Two of these pins let the owner open a drive chain. Along the pin, from the chain's middle plane:

- +5.1 to +6.9 mm: a plate with a 3.9 mm H9 hole, which stays on the pin for good.
- −5.0 to +5.0 mm: a bush with a 4.07 mm bore, which swings on the pin.
- −5.1 to −6.9 mm: a removable plate with a 4.02 mm hole. It can be pushed 0.2 mm inwards.
- Against that plate's outer face: a spring clip 0.6 mm thick, which slides in sideways and keeps the plate on. Its closed end has a slot 3.4 mm wide; its legs stand 2.8 mm apart when free and should press on the pin.

Stay within 9.0 mm each way. The pull is 3,730 N in use and 16 kN at break, in dirt with little oil. Yearly need: 400,000.

The clip needs a groove, and the groove must not weaken the pin. It runs from −6.65 to −7.55 mm, well outside the shear plane at about −5 mm, where the full 3.96 mm carries the load.

Its 0.9 mm width takes the 0.6 mm clip and the plate's movement: pushed fully in, the plate's face is at −6.7 mm and the groove is still open. The 3.3 mm floor leaves 0.05 mm a side in the closed end and holds the legs 0.5 mm wider than free, so they press. A 0.45 mm collar remains beyond the groove, ending at −8.0 mm with a 0.2 mm chamfer to find the bush.

The other end is 0.06 mm tight in its plate and staked to a low head, 1.1 mm high. The pin is 16MnCr5, with the groove rolled while soft, then carburised all over, ground and plated.

CAD program (CadQuery, mm):

```python
"""Connecting pin."""

from math import radians, tan
import cadquery as cq

INNER_WIDTH = 6.4  # size 420: 6.35 at least
PLATE_T = 1.8
SIDE_PLAY = 0.1  # each side of an inner link
PIN_D = 3.96
HEAD_L, HEAD_W, HEAD_H, HEAD_EDGE = 4.0, 4.2, 1.1, 0.3  # a hard end spreads only a little, across the link
STAKE_LAND, STAKE_ANGLE = 2.7, 40
PIN_LEAD = 0.2  # chamfer of a plain end
GROOVE_D = 3.3
CLIP_T = 0.6
CLIP_PLAY = 0.05  # to the groove's walls and round the closed end's pin
INNER_LINK = INNER_WIDTH + 2 * PLATE_T  # over the inner plates, which are pressed flush with the bushes
GRIP = INNER_LINK + 2 * SIDE_PLAY + 2 * PLATE_T  # over the outer plates
GROOVE_IN = GRIP / 2 - 2 * SIDE_PLAY - CLIP_PLAY  # open to the clip with the cover plate pushed right home
GROOVE_OUT = GRIP / 2 + CLIP_T + CLIP_PLAY
TIP_Z = GRIP / 2 + HEAD_H  # the grooved tips end level with the staked heads, so the chain lies flat on all its pins


def staked_head():
    """A pin's end, spread over the outer plate by two sloping flats that run along the link."""
    head = (
        cq.Workplane("XY", origin=(0, 0, GRIP / 2))
        .slot2D(HEAD_W, HEAD_L, 90)
        .extrude(HEAD_H)
        .faces(">Z")
        .edges()
        .chamfer(HEAD_EDGE)
    )
    drop = (HEAD_W - STAKE_LAND / 2) * tan(radians(STAKE_ANGLE))
    for s in (1, -1):
        flat = (
            cq.Workplane("YZ")
            .polyline([(s * STAKE_LAND / 2, TIP_Z), (s * HEAD_W, TIP_Z - drop), (s * HEAD_W, TIP_Z)])
            .close()
            .extrude(HEAD_L, both=True)
        )
        head = head.cut(flat)
    return head


head = staked_head()
groove = (  # the clip's groove
    cq.Workplane("XY", origin=(0, 0, -GROOVE_OUT))
    .circle(PIN_D)
    .circle(GROOVE_D / 2)
    .extrude(GROOVE_OUT - GROOVE_IN)
)
pin = (
    cq.Workplane("XY", origin=(0, 0, -TIP_Z))
    .circle(PIN_D / 2)
    .extrude(TIP_Z + GRIP / 2)
    .faces("<Z")
    .edges()
    .chamfer(PIN_LEAD)
    .cut(groove)
    .union(head)
)

result = pin
```
